- Datum: lower edge of a guard screen 1,315 mm high and 300 mm wide, beside a laser machine.
- Job: the screen's upright on the machine's side. It fixes the screen to a column.
- Column: flat 6 mm steel wall with M6 threads at 120, 650 and 1,270 mm, on the upright's centre line. Screws can only come from the front.
- Rails: three cross rails, 30 mm square, meet the upright at 15, 510 and 1,300 mm. A 1.5 mm sheet covers one face of the frame.
- The far side carries a folding leaf, also 300 mm wide. Screen and leaf weigh about 25 kg, with their centre 300 mm out when unfolded.
- A push of 50 N at the leaf's free edge, 600 mm out, must not loosen it.
- 20 a year.

The upright has to match its rails and bolt on from the front without being crushed.

- **Section:** square S235 tube, 30 x 30 x 3 mm, 1,315 mm long, flush with the rails so that the sheet lies flat.
- **Holes:** at each thread, 12 mm in the front wall and 6.6 mm in the rear one. The 10 mm screw head passes inside and clamps only the rear wall against the column. Through-screws would squeeze the tube, and their heads would stand out.
- **Weight:** 25 kg at 300 mm makes 74 N m. Over 1,150 mm between the outer screws that is only 64 N.
- **Push:** 50 N at 600 mm is 30 N m, prying over half the rear wall's flat, which is only 9 mm because the tube's corners are rounded to 6 mm: 3.3 kN, or about 1.1 kN on each screw.
- **Process:** sawn and drilled in a jig, then welded into the frame and painted.

CAD program (OpenSCAD, mm):

```openscad
// Screen stile. It lies along x with its middle on the origin, its upper end toward +x and its front wall toward +y.

$fn = 96;

CLEAR_M6 = 6.6;  // ISO 273, medium
DOOR_TUBE = [30, 30, 3];
DOOR_H = 1315;
SCREEN_BOLTS = [120, 650, 1270];
STILE = DOOR_TUBE[0];
eps = 0.01;

module rounded_rectangle(w, h, r) {
    offset(r = r)
        square([w - 2 * r, h - 2 * r], center = true);
}

// EN 10219 hollow section along x, about the origin.
module hollow_section(size, length) {
    w = size[0];
    h = size[1];
    wall = size[2];
    rotate([90, 0, 90])
        linear_extrude(height = length, center = true)
            difference() {
                rounded_rectangle(w, h, 2 * wall);
                rounded_rectangle(w - 2 * wall, h - 2 * wall, wall);
            }
}

// Holes for the screen bolts through the wall on one side, -1 or 1 along y.
module drill(side, d, depth) {
    for (z = SCREEN_BOLTS)
        translate([z - DOOR_H / 2, side * STILE / 2, 0])
            rotate([-90 * side, 0, 0])
                translate([0, 0, -depth - eps])
                    cylinder(d = d, h = depth + 2 * eps);
}

difference() {
    hollow_section(DOOR_TUBE, DOOR_H);
    // the heads pass the near wall and clamp the far one
    drill(-1, CLEAR_M6, DOOR_TUBE[2]);
    drill(1, 12, DOOR_TUBE[2]);
}
```
